- 1,800 a year. Carries one finger of a three-jaw gripper and slides 5.9 mm outward from shut.
- Datum: finger screw's mouth on the finger face, jaw shut; X outward, Z up. Gripper axis at X −33.5.
- Finger: M6 screw; two 4 m6 × 14 pins at X ±10.25, 7 proud.
- Housing: slot 15 wide, Z −39.5 to −4, rim at X 11.5; side grooves 26 wide, Z −21.5 to −17.
- Cover: Z −4 to −1, notch 15.5 wide, ending at X −15.4. No gap may open behind the jaw.
- Wedge key, lowered in from above: slopes 40° from Z, inward as it rises; outer face in line with X −1, Z −38.5, but cut off upright at X −5.5; 10 wide, 4 thick, neck 5, 15 high.
- Grease arrives from the side at X −11, Z −31.
- Loads: 800 N down; the key may pull with 2.1 kN along Z; grip acts 30 mm above the face. Dust.

Grip high above the guides tries to tip the jaw, so the ribs are long: X −26.5 to 14. Fully out, about 30 mm still lies inside the rim. They bear 4.5 mm per side.

The sloping T-groove's lips are 4 mm thick for 2,100 / sin 40° = 3.3 kN: about 52 MPa in bending on the 14 mm of full lip left when open. The weak spot is the 2.3 mm wall on each side of the key: it takes half the pull, 1.63 kN, at 2.3 mm from its middle, which makes about 320 MPa in bending plus 50 in tension. The core yields at about 600 MPa once hardened, so the walls hold. The lips stand 5 mm further in than the tongue above, as a ramp on which the descending key lands and draws the jaw home.

That tongue reaches X −21.5. With the jaw out it ends at −15.6, still 0.2 mm under the cover.

A 4 mm duct at X −8.5 overlaps the grease hole when shut, crosses the key's face, and feeds both ribs through smaller ducts.

Sliding under load in dust calls for a hard skin: 16MnCr5, milled from flat bar with stock on the running faces, case-hardened and ground.

CAD program (CadQuery, mm):

```python
"""Jaw."""

from math import cos, radians, sin, tan
import cadquery as cq

TAP_DRILL = {4: 3.3, 5: 4.2, 6: 5.0, 8: 6.8}
DRILL_POINT, REAM_STOCK = 140, 0.2
EDGE = 0.3
CYLINDER_H = 33
FLOOR_T = 6.5
HOUSING_H = 39
SLOT_W, SLOT_FLOOR = 15, 3.5
GUIDE_Z = 21.5
GUIDE_H = 4.5
GREASE_Z = 12
TOP = CYLINDER_H + HOUSING_H
ROD_TOP = 31
SLOPE = 40  # from the axis
WEDGE_Z = FLOOR_T + ROD_TOP
ARM_W = 10
KEY_R = 32.5
KEY_T = 4
KEY_NECK = 5
KEY_LEAD = 0.5
LIP_T = 4
JAW_R, JAW_TOP = 33.5, 76
JAW_IN, JAW_OUT, JAW_TAIL, JAW_EDGE = -15, 14, 10.5, 0.5
BEVEL_W, BEVEL_ANGLE = 1.3, 30  # the inner edge of the finger face
JAW_NOSE = -21.5  # a tongue under the cover shuts the slot when the jaw is out
JAW_BEAK = -26.5  # lips and ribs stand out past the tongue: the lips are a ramp that the key lands on from above
JAW_PLAY, JAW_ROOM = 0.07, 0.2
JAW_W, RIB_H = SLOT_W - JAW_PLAY, GUIDE_H - JAW_PLAY
RIB_W, RIB_RAKE = 24, 1.5
RIB_LEAD = 1  # at the beak, in height and in plan
RELIEF_H, RELIEF_DEPTH = 2.6, 0.2  # run-outs for the grinding wheel above and below each rib
RIB_Z = CYLINDER_H + GUIDE_Z + JAW_PLAY / 2 - JAW_TOP
RIB_TOP = RIB_Z + RIB_H
TONGUE_Z = TOP - JAW_ROOM - JAW_TOP
JAW_BOTTOM = CYLINDER_H + SLOT_FLOOR + JAW_ROOM - JAW_TOP
GROOVE_W, GROOVE_NECK = ARM_W + 2 * JAW_ROOM, KEY_NECK + 2 * KEY_LEAD
DUCT_X, KEY_DUCT_D, RISING_DUCT_D, RIB_DUCT_D = -8.5, 4, 3, 2  # grease: across the key's face, up, and out through both ribs
KEY_DUCT_Z, RIB_DUCT_Z = CYLINDER_H + GREASE_Z - JAW_TOP, RIB_Z + RIB_H / 2
RISING_DUCT_L = RIB_DUCT_Z + RISING_DUCT_D / 2 - JAW_BOTTOM
PIN_D, PIN_PITCH, PIN_OUT = 4, 20.5, 7  # the finger face: two 4 m6 pins, in holes ground to 4 K6, and one M6 screw
FINGER_SCREW, FINGER_MOUTH = 6, 6.8
PIN_L, PIN_DRILL, FINGER_THREAD, FINGER_DRILL = 14, 9, 10, 13


def slope_plane(x, z):
    """Square to the wedge's slope, on the key's outer face: X across the arm, Y inward."""
    return cq.Plane(origin=(x, 0, z), xDir=(0, 1, 0), normal=(-sin(radians(SLOPE)), 0, cos(radians(SLOPE))))


def point_h(d):
    return d / 2 / tan(radians(DRILL_POINT / 2))


def hole(d, depth, wide=0, wide_depth=0, mouth=0):
    """A drilled hole from z = 0 down, with its tapped or reamed length and its chamfered mouth."""
    top = wide or d
    outline = [(0, 0), (0, -depth - point_h(d)), (d / 2, -depth)]
    if wide:
        outline += [(d / 2, -wide_depth), (wide / 2, -wide_depth)]
    outline += [(top / 2, (top - mouth) / 2), (mouth / 2, 0)] if mouth else [(top / 2, 0)]
    return turned(outline)


def tapped(size, length, depth, mouth=0):
    return hole(TAP_DRILL[size], depth, size, length, mouth or size + 2 * EDGE)


def reamed(d, length, depth, fit=0):
    return hole(d - REAM_STOCK, depth, d + fit, length, d + 2 * EDGE)


def turned(outline):
    return cq.Workplane("XZ").polyline(outline).close().revolve(360, (0, 0), (0, 1))


def prism(outline, z0, z1):
    return cq.Workplane("XY", origin=(0, 0, z0)).polyline(outline).close().extrude(z1 - z0)


def jaw_outline(x0, x1, width=JAW_W):
    """A length of the jaw in plan, with broken corners."""
    half = [(x0, width / 2 - JAW_EDGE), (x0 + JAW_EDGE, width / 2), (x1 - JAW_EDGE, width / 2), (x1, width / 2 - JAW_EDGE)]
    return [(x, -y) for x, y in half] + half[::-1]


def rib_outline():
    """The guide ribs in plan: a lead-in at the beak, raked at the outer end."""
    half = [(JAW_BEAK, RIB_W / 2 - RIB_LEAD), (JAW_BEAK + RIB_LEAD, RIB_W / 2), (JAW_OUT - RIB_RAKE, RIB_W / 2), (JAW_OUT, JAW_W / 2)]
    return [(x, -y) for x, y in half] + half[::-1]


def groove_outline():
    """The T-groove, and all that lies beyond the sloping face."""
    face = KEY_T + LIP_T
    half = [
        (GROOVE_W / 2, 0),
        (GROOVE_W / 2, KEY_T),
        (GROOVE_NECK / 2, KEY_T),
        (GROOVE_NECK / 2, face),
        (RIB_W, face),
        (RIB_W, face + RIB_W),
    ]
    return half + [(-x, y) for x, y in half[::-1]]


finger_hole = tapped(FINGER_SCREW, FINGER_THREAD, FINGER_DRILL, FINGER_MOUTH)
seat, duct = reamed(PIN_D, PIN_L - PIN_OUT, PIN_DRILL), hole(RISING_DUCT_D, RISING_DUCT_L)

# Tail, body and finger pad
jaw = (
    prism(jaw_outline(JAW_BEAK, JAW_TAIL), JAW_BOTTOM, RIB_Z)
    .union(prism(jaw_outline(JAW_NOSE, JAW_OUT), RIB_Z, TONGUE_Z))
    .union(prism(jaw_outline(JAW_IN, JAW_OUT), TONGUE_Z, 0))
    .faces(">Z")
    .edges()
    .chamfer(EDGE)
)

# Guide ribs with their run-outs
run_outs = (
    cq.Workplane("XY", origin=(0, 0, RIB_Z + RIB_H / 2))
    .pushPoints([(JAW_BEAK, side * JAW_W / 2) for side in (-1, 1)])
    .box(JAW_OUT - JAW_BEAK, 2 * RELIEF_DEPTH, RIB_H + 2 * RELIEF_H, centered=(False, True, True))
)
jaw = jaw.cut(run_outs).union(prism(rib_outline(), RIB_Z, RIB_TOP))

# The finger face's bevel and the ribs' upper lead-in; the sloping face makes their lower one
for x, z, width, drop in ((JAW_IN, 0, BEVEL_W, BEVEL_W * tan(radians(BEVEL_ANGLE))), (JAW_BEAK, RIB_TOP, RIB_LEAD, RIB_LEAD)):
    jaw = jaw.cut(cq.Workplane("XZ").polyline([(x, z), (x, z - drop), (x + width, z)]).close().extrude(RIB_W, both=True))

# Grease ducts
jaw = jaw.cut(duct.rotate((0, 0, 0), (1, 0, 0), 180).translate((DUCT_X, 0, JAW_BOTTOM)))
for d, z in ((KEY_DUCT_D, KEY_DUCT_Z), (RIB_DUCT_D, RIB_DUCT_Z)):
    jaw = jaw.cut(cq.Workplane("XZ").center(DUCT_X, z).circle(d / 2).extrude(RIB_W, both=True))

# The sloping face with its T-groove
jaw = jaw.cut(
    cq.Workplane(slope_plane(KEY_R - JAW_R, WEDGE_Z - JAW_TOP))
    .polyline(groove_outline())
    .close()
    .extrude(2 * KEY_R, both=True)
)

# Finger face
jaw = jaw.cut(finger_hole)
for side in (-1, 1):
    jaw = jaw.cut(seat.translate((side * PIN_PITCH / 2, 0, 0)))

result = jaw
```
